Spirit is poured into a lamp's urn through this piece, which also has to stop the filling. When spirit covers its lower end, the urn's air is trapped and spirit backs up into view.

- Datum: plane of the urn's rim. The piece hangs on a vertical axis 3 mm behind the urn's.
- Top: a socket of 10.1 mm diameter, with its shoulder 8.5 mm above the datum and a 9 mm hole above that.
- In front: a fixed guide, whose rear face is 3 mm ahead of the urn's axis.
- Below: a 9 mm boss on the urn's axis, its top 21 mm under the datum.
- The wick's slot is 49 mm ahead of the urn's axis, lowest point 5.2 mm under the datum. Spirit must not reach it with the lamp 5 degrees nose down.
- The urn holds about 27 ml to 12 mm under the datum, and 2.8 ml less for each millimetre lower. At least 22 ml is wanted.
- Up to 3.4 ml left in neck and tube drains in afterwards.
- 300 a year, in ethanol.

The lower end's height is the one size that matters. I put it 13 mm under the rim. The urn then holds about 24 ml, and the slot is 7.8 mm higher. The 3.4 ml that drains in later lifts the level 1.2 mm, which leaves 6.6 mm. Five degrees of tilt takes at most 49 × tan 5° = 4.3 mm of that.

From the socket's shoulder to that level is 8.5 + 13 = 21.5 mm, the tube's length. It is sawn square from stock brass C260 tube, 10 mm outside with a 0.5 mm wall. Brass stands the spirit and takes silver solder, and the 9 mm bore matches the hole above.

The tube clears the guide by 1 mm and the boss by 8 mm, so spirit flows out freely. It needs no other feature: butted on the shoulder, its cut length alone sets the level.

The part in CadQuery (millimetres):

```python
"""Filler tube, upright on its own axis. z = 0 is its lower end, 13 mm under the urn's rim; RIM_Z, NECK_Z and LEVEL_Z are heights above the lamp's underside."""

import cadquery as cq

PLINTH_H = 10.5
PEDESTAL_H = 34
SEAT_Z = -33.5
RIM_Z = PLINTH_H + PEDESTAL_H - SEAT_Z
DECK_T = 1
DECK_RISE = 13
NECK_Z = RIM_Z + DECK_T + DECK_RISE
NECK_SPIGOT_L = 7.5
DIP_SOCKET_L = 2
DIP_D = 10
DIP_WALL = 0.5
LEVEL_Z = RIM_Z - 13  # the tube's lower end: here the spirit traps the urn's air and backs up into the neck
DIP_L = NECK_Z - NECK_SPIGOT_L + DIP_SOCKET_L - LEVEL_Z

d = DIP_D
hole = DIP_D - 2 * DIP_WALL
height = DIP_L

result = cq.Workplane("XY").circle(d / 2).circle(hole / 2).extrude(height)
```
